Eight thin sheet shelves are spaced by three columns of spacers, and each column is drawn together by one rod. This piece is the uppermost spacer of a column, between the top two shelves, and the rod hangs from it.

What it has to meet, measured from its lower end:

- Shelf faces at 0 and 23 mm, with 4.5 mm holes on the column's axis.
- An M4 rod (pitch 0.7) comes up through the lower hole to 8 mm and pulls down with about 1500 N.
- An M4 button screw comes down through the upper hole to 15 mm and holds the top shelf.
- An upright's flat face is 5 mm from the axis on one side.
- On the other side, an 85 mm wide lid slides past. Its centre line is 48 mm from the axis, and it should have about 1 mm of play.

300 a year are needed, for a laboratory where they are wiped with ethanol.

The space beside the axis fixes the diameter. At 9 mm the spacer stays 0.5 mm off the upright and leaves the lid 48 − 4.5 − 42.5 = 1 mm.

It is turned from aluminium 6061-T6 bar and black anodised. Both ends are faced square, since the 23 mm length sets the gap between the shelves.

A tapping-size hole runs right through, with an M4 thread 10 mm deep from each end. Rod and screw each engage by 8 mm, twice their diameter, and their tips stay 7 mm apart, so neither can jam against the other before it is tight. Because the rod is held here, the column needs a nut only at its lower end.

The end face bears on the shelf round its 4.5 mm hole: 1500 N/48 mm² = 31 MPa, which is low for aluminium. Flats for a spanner are left out.

The model, in FreeCAD:

```python
"""Top pillar. Tapped at both ends: the tie rod below, a button screw above."""

import FreeCAD as App
import Part
from FreeCAD import Vector

LID_PITCH = 25
SHEET_T = 2
PILLAR_D = 9
PILLAR_L = LID_PITCH - SHEET_T
ROD_D = 4
ROD_PITCH = 0.7
PILLAR_TAP_DEPTH = 10

pillar = Part.makeCylinder(PILLAR_D / 2, PILLAR_L)
drill = Part.makeCylinder((ROD_D - ROD_PITCH) / 2, PILLAR_L)
lower_tap = Part.makeCylinder(ROD_D / 2, PILLAR_TAP_DEPTH)
upper_tap = lower_tap.translated(Vector(0, 0, PILLAR_L - PILLAR_TAP_DEPTH))

result = pillar.cut(drill).cut(lower_tap).cut(upper_tap)
Part.show(result)
```
